Drain flaps at the tail of a pool robot swing open when it is lifted out. Two of these parts carry each flap. Datum: the hinge axis; y points into the robot, z up.

- The flap's knuckle is 9 mm wide and 13 mm across, and turns on an M4 × 20 screw with a nut.
- At 45° open, a nose on the knuckle, at 9 mm radius, stands 35° above the y direction. It must meet a stop there.
- The robot's tail wall has its outside at y = 10.2. A notch in it, open upward from z = 4, is 15 mm wide at its foot and 15.7 at the top.
- Behind the wall a boss with its top at z = 4 has a pilot hole for a 3.5 mm tapping screw at y = 20.5.
- A roof moulded onto the wall reaches out over the hinge, with its underside at z = 10.9, so the part has to slide in from outside, along y. The notch must not stay open as a leak.
- About 3 N from the water on each; chlorinated water, sun.
- 80,000 a year.

The knuckle needs a fork, the boss needs a foot, and the notch between them has to be shut. One moulding does all three. Acetal suits the wet hinge, as it hardly swells and runs well on the flap. Sun cracks plain acetal and chlorine slowly attacks it, so it must be a black, UV-stabilised copolymer, and its life in pool water is still to be tested.

The fork is 14.6 mm wide with a gap of 9.6, which leaves the knuckle 0.3 mm on each side and cheeks of 2.5 mm. The eye has a 4.2 mm bore in a 5.5 mm radius. The gap ends at y = 7.4, and that face is the stop: the nose comes to 9 × cos 35° = 7.4 when the flap stands at 45°.

The foot, 3 mm thick, runs through the notch at z = 4 and lies on the boss with a 3.9 mm hole. Over it a tab 1.9 mm thick rises to z = 10.8, close outside the wall, and covers the notch to within 0.1 mm of the roof above and 0.2 to 0.6 mm on each side.

The part in CadQuery (millimetres):

```python
"""Flap bracket. About the flap's hinge; its foot reaches through a notch in the tail wall, and its tab shuts that notch."""

import math
import cadquery as cq

PIN_DRAFT = 0.6
GAP = 0.3  # between mouldings that don't bear on each other
SEAM = 0.1  # between those that shut the body off from the pool, as the pump sucks on all of it
CLEAR = {4.2: 4.6, 3.5: 3.9, 2.9: 3.3}
TAIL_Z = 91
FLAP_Y = -191.5
FLAP_Z = 80
KNUCKLE_W = 9
CHEEK = 2.5
BRACKET_BORE = 4.2
NICHE_Y = -181
BRACKET_SCREW_Y, BRACKET_SEAT_Z = -171, 84


def lean(length, draft):
    return length * math.tan(math.radians(draft))


def polar(radius, angle, centre=(0, 0)):
    return centre[0] + radius * math.cos(math.radians(angle)), centre[1] + radius * math.sin(math.radians(angle))


BRACKET_W = KNUCKLE_W + 2 * GAP + 2 * CHEEK


def bracket_gap():
    width, length, height = KNUCKLE_W + 2 * GAP, 2 * (NICHE_Y - FLAP_Y - 3.1), 16
    spread = 2 * lean(height, PIN_DRAFT)
    return (
        cq.Workplane("XY", origin=(0, 0, 8))
        .rect(width, length)
        .workplane(offset=-height)
        .rect(width + spread, length + spread)
        .loft()
    )


seat, screw, wall, eye, tab = BRACKET_SEAT_Z - FLAP_Z, BRACKET_SCREW_Y - FLAP_Y, NICHE_Y - FLAP_Y - 0.5, 5.5, TAIL_Z - 2 * SEAM - FLAP_Z
bracket = (
    cq.Workplane("YZ")
    .moveTo(*polar(eye, 110))
    .threePointArc((-eye, 0), (0, -eye))
    .lineTo(wall - 0.2, -eye)
    .lineTo(wall, seat)
    .lineTo(screw + 4, seat)
    .lineTo(screw + 4, seat + 3)
    .lineTo(wall, seat + 3)
    .lineTo(wall - 0.1, tab)
    .lineTo(wall - 1.9, tab)
    .lineTo(wall - 2, seat + 3)
    .lineTo(3, seat + 3)
    .close()
    .moveTo(0, 0)
    .circle(BRACKET_BORE / 2)
    .extrude(BRACKET_W / 2, both=True)
    .cut(bracket_gap())
    .cut(cq.Workplane("XY", origin=(0, screw, seat)).circle(CLEAR[3.5] / 2).extrude(3))
)

result = bracket
```
